This terminal collects the current of three diodes and delivers 100 A DC to a wire that is soldered on, or held by an M4 screw, near its tip. Take the foot of its outer face on a ceramic plate, below the middle of the tip, as datum, with y inward: the tip is 49.8 mm up, the 7 mm square diodes stand on the part at x = 0, 16 and 32 mm, y = 13.5 mm, each on a 0.5 mm metal base that needs locating, and their heat goes down into the ceramic. The ceramic ends at x = −9.5 and 41.5 mm and has notches of 6 mm radius centred at x = −11 and 43, y = 23 mm, all to be kept 3 mm away; other terminals, to be cleared by 1.5 mm, reach in to y = 5.5 mm at x = 20 to 38 mm and back to y = 27 mm, hard resin with its surface 18.8 mm up takes a 40 N pull, and 50,000 are made a year.

Three diodes with a common cathode can share one plate, so the lug's own foot becomes that plate: 44 × 17.5 mm of 1 mm copper, soldered flat on the ceramic. Two diodes' current along it is 82 A rms, or 4.7 A/mm².

The plate runs from y = 7.5 to 25 mm, about 2 mm clear of the other terminals. Its two inner corners are cut off by 10 mm. Square corners would hang over the ceramic's notches, and the cut leaves 3.2 mm.

Round each diode four half-sheared pegs, 0.4 mm high, leave 0.15 mm of play and stay below the top of its base.

The upright shank is 18 mm wide, 5.6 A/mm² at 100 A. It narrows to an 8 mm blade 3 mm below the resin's surface, so the shoulders lock it against the pull. The blade has two 4.3 mm holes. A progressive die makes the whole lug with a single bend, and it is then nickel plated.

The model, in OpenSCAD:

```openscad
// Plus lug. Its foot is the bus plate under the three plus diodes.

$fn = 96;
EPS = 0.01;

HEIGHT = 30;
POCKET_L = 60;
FLOOR = 3;
SEAT_DEPTH = 0.5;
// a finger can bend a blade: the installer supports the cables
LUG_W = 8;
LUG_T = 1;
LUG_OUT = 25;
CORNER_R = 0.8;
LUG_PITCH = 16;
OVER_ROWS = 46;
EYE_D = 4.3;
EYE_FROM_TIP = 6;
EYE_PITCH = 7.4;
// a square vee with a round root
NOTCH_W = 4;
NOTCH_R = 1.5;
// the shoulders lock in the resin
AC_SHANK = 12;
DC_SHANK = 18;
SHANK_COVER = 3;
BEND_R = 1;
// the bus plate's cut corners keep away from the ceramic's notches
PLATE_W = 17.5;
PLATE_CHAMFER = 10;
// half-sheared, they nest each chip
PEGS = 4;
PEG_D = 1.2;
PEG_H = 0.4;
PEG_PLAY = 0.15;
BOND_LINE = 0.1;  // set by glass beads in the adhesive
BASE_T = 2;
INSULATOR_T = 0.63;
CHIP = 7;
CHIP_T = 0.3;
CATHODE_T = 0.5;
ANODE_T = 1.5;
PLUS_CHIP_Y = 9.5;
RESIN_BELOW_RIM = 6;
SEAT_Z = FLOOR - SEAT_DEPTH;
BASE_Z = SEAT_Z + BOND_LINE;
LAND_Z = BASE_Z + BASE_T + INSULATOR_T;
RESIN_Z = HEIGHT - RESIN_BELOW_RIM;
TIP_Z = HEIGHT + LUG_OUT;
ROW_Y = OVER_ROWS / 2;
PHASE_X = [-LUG_PITCH, 0, LUG_PITCH];
LUG_H = TIP_Z - LAND_Z;
SHANK_H = RESIN_Z - SHANK_COVER - LAND_Z;
NOTCH_Z = LUG_H - EYE_FROM_TIP - EYE_PITCH / 2;
STEP_H = LUG_T + CATHODE_T + CHIP_T + ANODE_T;
ARCH_Z = LUG_T / 2 + 2 * STEP_H;
BLADE_X = LUG_W / 2;
PAD_X = AC_SHANK / 2;
FAR_X = 2 * LUG_PITCH;
INNER_X = DC_SHANK - PAD_X;
PEG_R = (CHIP + PEG_D) / 2 + PEG_PLAY;
PLATE_Y = ROW_Y - PLUS_CHIP_Y - PAD_X;
PLUS_TOE = PLATE_Y + PLATE_W;
BEND_C = LUG_T + BEND_R;  // the bend's centre, from the lug's back and from its underside

// Rounds the outer and the inner corners of a profile.
module rounded(r) {
    offset(r = -r) offset(delta = r)
        offset(r = r) offset(delta = -r)
            children();
}

function bend(r, from, to) =
    [for (i = [0 : 24]) let (a = from + (to - from) * i / 24)
        [BEND_C + r * cos(a), BEND_C + r * sin(a)]];

// The bent strip from the side (y, z); its toe runs past the plan.
module strip_profile() {
    polygon(concat(
        [[PLUS_TOE + 1, 0], [PLUS_TOE + 1, LUG_T]],
        bend(BEND_R, 270, 180),
        [[LUG_T, ARCH_Z], [0, ARCH_Z]],
        bend(BEND_C, 180, 270)));
}

// The plan of the foot; it runs past the lug's back, which stays square.
module plan() {
    back = -2 * CORNER_R;
    rounded(CORNER_R)
        polygon([
            [INNER_X, back], [INNER_X, PLATE_Y], [FAR_X + PAD_X, PLATE_Y],
            [FAR_X + PAD_X, PLUS_TOE - PLATE_CHAMFER],
            [FAR_X + PAD_X - PLATE_CHAMFER, PLUS_TOE],
            [PLATE_CHAMFER - PAD_X, PLUS_TOE],
            [-PAD_X, PLUS_TOE - PLATE_CHAMFER], [-PAD_X, back]]);
}

// The vee in a blade's edge, between its eyes.
module notch(side) {
    translate([side * (BLADE_X + NOTCH_W / 2), NOTCH_Z])
        rotate(45)
            offset(r = NOTCH_R)
                square(NOTCH_W * sqrt(2) - 2 * NOTCH_R, center = true);
}

// The shank and blade from the front (x, z); the shank's lower end lies within the strip.
module upright() {
    difference() {
        rounded(CORNER_R)
            polygon([
                [-PAD_X, BEND_C], [INNER_X, BEND_C],
                [INNER_X, SHANK_H], [BLADE_X, SHANK_H], [BLADE_X, LUG_H],
                [-BLADE_X, LUG_H], [-BLADE_X, SHANK_H], [-PAD_X, SHANK_H]]);
        for (side = [-1, 1]) {
            notch(side);
            translate([0, NOTCH_Z + side * EYE_PITCH / 2])
                circle(d = EYE_D);
        }
    }
}

// One cylinder for each peg of each chip's nest.
module pegs(z, h) {
    for (x = PHASE_X, i = [0 : PEGS - 1])
        translate([LUG_PITCH - x, ROW_Y - PLUS_CHIP_Y, z])
            rotate(i * 360 / PEGS)
                translate([PEG_R, 0, 0])
                    cylinder(d = PEG_D, h = h);
}

// The bent strip, cut to its plan; the shank and blade that stand on it; and the pegs, each over its pit.
module lug() {
    difference() {
        union() {
            intersection() {
                rotate([90, 0, 90])
                    linear_extrude(2 * POCKET_L, center = true)
                        strip_profile();
                translate([0, 0, -1])
                    linear_extrude(LUG_H)
                        plan();
            }
            translate([0, LUG_T, 0])
                rotate([90, 0, 0])
                    linear_extrude(LUG_T)
                        upright();
            pegs(LUG_T - EPS, PEG_H + EPS);
        }
        pegs(-EPS, PEG_H + EPS);
    }
}

lug();
```
